Four track rollers, each 15 mm wide with a 12 mm bore, turn on this shaft, which pistons push through a 64 mm stroke to clamp a vacuum gate. Measured from its middle, a yoke 69.6 mm wide with a 12.02 mm bore holds it, cam rollers sit at 42.3 mm and guide rollers at 57.3 mm on both sides, and at worst each cam roller presses with 4.5 kN one way while the guide roller beside it returns the same force. An M6 set screw in the yoke comes down on the middle; one end carries a 0.9 mm sheet flag that must stay level, on two M2.5 screws 4.8 mm apart and 2 mm above the axis, with heads 2.5 mm high. Channels 22 mm high end 71.5 mm from the middle on both sides, the drive works greased at 5 to 60 °C, and the yearly number is 400.

Each pair of rollers bends the shaft with 4.5 kN x 15 mm = 67.5 N·m. At the weakest section, the flat under the set screw, that gives 67.5 N·m / 159 mm³ = 420 MPa, if the yoke gave no support. Hardened shafting bears this, and it comes ground to size, so I only cut it to length, groove it, mill the flat and tap one end.

The shaft is 11.99 mm in diameter, to slide through the yoke and rollers. A groove 10 mm in diameter near each end takes an E-clip that holds the rollers with at most 0.1 mm of play. The grooves lie outside the rollers, where nothing bends the shaft.

The flat is 10 mm long and 0.7 mm deep. With the set screw on it the shaft cannot turn, which keeps the flag level.

At 135 mm long, the shaft leaves 0.6 mm between the flag's screw heads and the channel's end. The M2.5 threads stay within 4.4 mm of the axis, in the softer core.

CAD program (OpenSCAD, mm):

```openscad
// Roller shaft. Its flag end lies on y = 0.

$fn = 96;
eps = 0.01;

PITCH = 0.45;  // M2.5
ROLLER_W = 15;
PIN_D = 12;
PLATE_Y = 65;
RAIL_T = 15;
ARM_OUT = PLATE_Y - RAIL_T - 0.2;
E_CLIP_BORE = 10;
E_GROOVE_W = 1.25;
PIN_NOSE = 1.4;
E_CLIP_Y = ARM_OUT + ROLLER_W + 0.05;
PIN_END = E_CLIP_Y + E_GROOVE_W + PIN_NOSE;
SHAFT_L = 2 * PIN_END;
SHAFT_D = PIN_D - 0.01;
SHAFT_CHAMFER = 0.3;
SHAFT_FLAT_Z = 5.3;
SHAFT_FLAT_W = 10;
FLAG_SCREW = [2.4, 2];
FLAG_TAP = 6.2;
SIDES = [-1, 1];

// The tap drill for a thread.
function core(size) = size - PITCH;

function core_depth(depth) = depth + 1.6 * PITCH;

module sunk(d, depth) {
    translate([0, 0, -depth])
        cylinder(d = d, h = depth + eps);
}

module drilled(d, depth) {
    rotate_extrude()
        polygon([
            [0, -depth - 0.3 * d],
            [d / 2, -depth],
            [d / 2, eps],
            [0, eps]
        ]);
}

module tapped(size, depth) {
    sunk(size, depth);
    drilled(core(size), core_depth(depth));
}

// A pin along y from 0, with a groove for an E-clip at each of the given places.
module grooved_pin(d, length, grooves) {
    r = d / 2;
    c = SHAFT_CHAMFER;
    rotate([-90, 0, 0])
        rotate_extrude()
            difference() {
                polygon([
                    [0, 0],
                    [r - c, 0],
                    [r, c],
                    [r, length - c],
                    [r - c, length],
                    [0, length]
                ]);
                for (y = grooves)
                    translate([E_CLIP_BORE / 2, y])
                        square([d, E_GROOVE_W]);
            }
}

difference() {
    grooved_pin(SHAFT_D, SHAFT_L, [PIN_NOSE, SHAFT_L - PIN_NOSE - E_GROOVE_W]);

    translate([-PIN_D / 2, PIN_END - SHAFT_FLAT_W / 2, SHAFT_FLAT_Z])
        cube([PIN_D, SHAFT_FLAT_W, PIN_D]);

    for (s = SIDES)
        translate([s * FLAG_SCREW[0], 0, FLAG_SCREW[1]])
            rotate([90, 0, 0])
                tapped(2.5, FLAG_TAP);
}
```
